In a four-stage servo gearbox, this gear takes the motor's drive and passes it on 3.5 times slower. It turns free on a fixed steel pin of 1.2 mm. Heights are in mm from the top of the post in which the pin stands.

- Post: 3.4 across; the floor round it is at -0.85.
- Driver: brass pinion, 9 teeth, module 0.25, 2.94 over the tips, 6.25 away, from -0.75 to 0.25.
- Driven: acetal wheel, 28 teeth, module 0.35, 10.5 over the tips, 6.45 away on the same side, from 0.80 to 2.10.
- Another gear on the same pin rests on this one, its underside at 2.40.
- At stall 0.011 N m; free speed about 2,850 rpm, either way.
- Greased once for life, in damp air.
- Yearly need: 300,000.

Centres of 6.25 mm at module 0.25 make 50 teeth, so the wheel has 41. The driven 28 teeth and the step of 3.5 call for a pinion of eight. Both are moulded in one piece of acetal, which runs well on greased steel and hardly swells in damp air.

The wheel has to lie beside the motor pinion, most of it below the post's top. Its underside is therefore recessed 0.65 mm, 3.7 mm across, to go over the post. The recess's floor takes the thrust. A 5.4 mm hub above leaves a 0.5 mm web there and ends 0.3 under the driven wheel.

The wheel is 0.9 mm wide: its teeth carry only 2.4 mN m / 1.125 mm = 2.1 N. The bore is 1.22 mm, for 0.02 of play.

Three pin gates feed the wheel evenly. They break off in wells 0.4 mm deep, away from the thrust faces.

The model, in build123d:

```python
"""First gear. It is drawn from Z = 0 at the wheel's underside, 0.65 below the post's top, with both mating gears toward +X.
The heights named _Z and _TOP are measured from a level 0.05 above the post's top."""

from math import acos, cos, hypot, pi, radians, sin, sqrt, tan
from typing import NamedTuple
from build123d import *

FIT = 0.05  # play a side where one piece locates another
LEAD_IN = 0.3


class Teeth(NamedTuple):
    count: int
    module: float
    shift: float  # modules, with the backlash taken off
    tip_d: float
    root_d: float


def involute(angle):
    return tan(angle) - angle


def stage(module, counts, centres, pinion_shift, tip_ds, backlash):
    """A pinion and its wheel. The wheel's shift fills the centres but for the backlash, and each root clears the other's tips."""
    alpha = radians(PRESSURE_ANGLE)
    working = acos(module * sum(counts) / 2 * cos(alpha) / centres)
    shifts = (sum(counts) * (involute(working) - involute(alpha)) - backlash / module) / (2 * tan(alpha))
    return [Teeth(count, module, shift, tip_d, 2 * (centres - TIP_CLEARANCE) - other_d)
            for count, shift, tip_d, other_d in zip(counts, (pinion_shift, shifts - pinion_shift), tip_ds, tip_ds[::-1])]


PRESSURE_ANGLE = 20
TIP_CLEARANCE = 0.11
MOTOR_CENTRES, PIN_CENTRES = 6.25, 6.45
MOTOR_PINION, FIRST_WHEEL = stage(0.25, (9, 41), MOTOR_CENTRES, 0.4, (2.94, 10.5), backlash=0.07)
FIRST_PINION, SECOND_WHEEL = SECOND_PINION, THIRD_WHEEL = stage(0.35, (8, 28), PIN_CENTRES, 0.6, (3.82, 10.5), backlash=0.04)
WELL_Z = -0.9
GEAR_GAP = 0.3
RUNNING_GAP = 0.2
FIRST_W = 0.9
SECOND_W = 1.3
SECOND_WEB = 0.9
FIRST_HUB_D = 5.4
CUP_R = 3.4
BRIDGE_T = 0.7
POST_D, POST_GAP = 3.4, 0.15  # the first two gears stand on posts that reach up into them
FIRST_THRUST_WEB = 0.5
GATES = 3
FIRST_GATE_R = 3.6
GATE_WELL_D, GATE_WELL_DEPTH = 0.8, 0.4  # the gates break off in wells, away from the thrust faces
FIRST_Z = WELL_Z + RUNNING_GAP
BRIDGE_Z = FIRST_Z + FIRST_W + 2 * FIT
SECOND_TOP = BRIDGE_Z + BRIDGE_T + POST_GAP + SECOND_WEB
SECOND_Z = SECOND_TOP - SECOND_W
FIRST_HUB_TOP = SECOND_Z - GEAR_GAP
THIRD_Z = SECOND_TOP + GEAR_GAP
LONG_POST_TOP = FIRST_HUB_TOP - FIRST_THRUST_WEB
GEAR_BORE = 1.22
ON_BASE = (Align.CENTER, Align.CENTER, Align.MIN)


def polar(radius, angle):
    return radius * cos(angle), radius * sin(angle)


def root_round_end(root_r, base_r, half_gap):
    """The radius at which a gap's round root runs into its flanks without a corner. They are radial inside the base circle."""
    centre_r = root_r / (1 - sin(half_gap))
    if centre_r * cos(half_gap) <= base_r:
        return centre_r * cos(half_gap)
    for _ in range(20):
        centre_r = root_r + base_r * (half_gap + involute(acos(base_r / centre_r)))
    return hypot(base_r, sqrt(centre_r ** 2 - base_r ** 2) - (centre_r - root_r))


def gear_outline(teeth, tooth_at=None, gap_at=None):
    """An involute spur gear with fully rounded roots, and a tooth, or else a gap, in the direction given."""
    count, module, shift, tip_d, root_d = teeth
    alpha = radians(PRESSURE_ANGLE)
    base_r = module * count / 2 * cos(alpha)
    tip_r, root_r = tip_d / 2, root_d / 2
    half_tooth = (pi / 2 + 2 * shift * tan(alpha)) / count + involute(alpha)
    round_r = root_round_end(root_r, base_r, pi / count - half_tooth)
    start_r = max(base_r, round_r)
    radii = [start_r + (tip_r - start_r) * (k / 4) ** 1.5 for k in range(5)]
    flank = [(r, half_tooth - involute(acos(base_r / r))) for r in radii]
    foot = [(round_r, flank[0][1])] if start_r - round_r > module / 20 else []
    step = 2 * pi / count
    first = radians(tooth_at) if gap_at is None else radians(gap_at) + step / 2
    rising = [polar(r, first - a) for r, a in foot + flank]
    falling = [polar(r, first + a) for r, a in foot + flank]
    foot_r, foot_angle = (foot + flank)[0]
    with BuildLine() as tooth:
        for side in (rising, falling):
            if foot:
                Line(side[0], side[1])
            Spline(side[len(foot):])
        ThreePointArc(rising[-1], polar(tip_r, first), falling[-1])
        ThreePointArc(falling[0], polar(root_r, first + step / 2), polar(foot_r, first + step - foot_angle))
    return Face(Wire([edge.rotate(Axis.Z, 360 * k / count) for k in range(count) for edge in tooth.edges()]))


wheel = FIRST_WHEEL
pinion = FIRST_PINION
wheel_w = FIRST_W
height = THIRD_Z - FIRST_Z
driver_at = 0
follower_at = 0
recess = LONG_POST_TOP - FIRST_Z
hub_h = FIRST_HUB_TOP - FIRST_Z
cup = 0.0
boss_h = 0.0
gate_r = FIRST_GATE_R

with BuildPart() as gear:
    extrude(gear_outline(wheel, tooth_at=driver_at), wheel_w, dir=(0, 0, 1))
    extrude(gear_outline(pinion, gap_at=follower_at), height - boss_h, dir=(0, 0, 1))
    if boss_h:
        Cylinder((pinion.root_d - FIT) / 2, height, align=ON_BASE)
    if hub_h:
        Cylinder(FIRST_HUB_D / 2, hub_h, align=ON_BASE)
    if cup:
        Cylinder(CUP_R, cup, align=ON_BASE, mode=Mode.SUBTRACT)
    if recess:
        Cylinder(POST_D / 2 + POST_GAP, recess, align=ON_BASE, mode=Mode.SUBTRACT)
    with Locations(Plane((0, 0, recess), z_dir=(0, 0, -1))):
        CounterSinkHole(GEAR_BORE / 2, GEAR_BORE / 2 + LEAD_IN / 2, height, 90)
    if gate_r:
        with PolarLocations(gate_r, GATES):
            Cylinder(GATE_WELL_D / 2, GATE_WELL_DEPTH, align=ON_BASE, mode=Mode.SUBTRACT)

result = gear.part
```
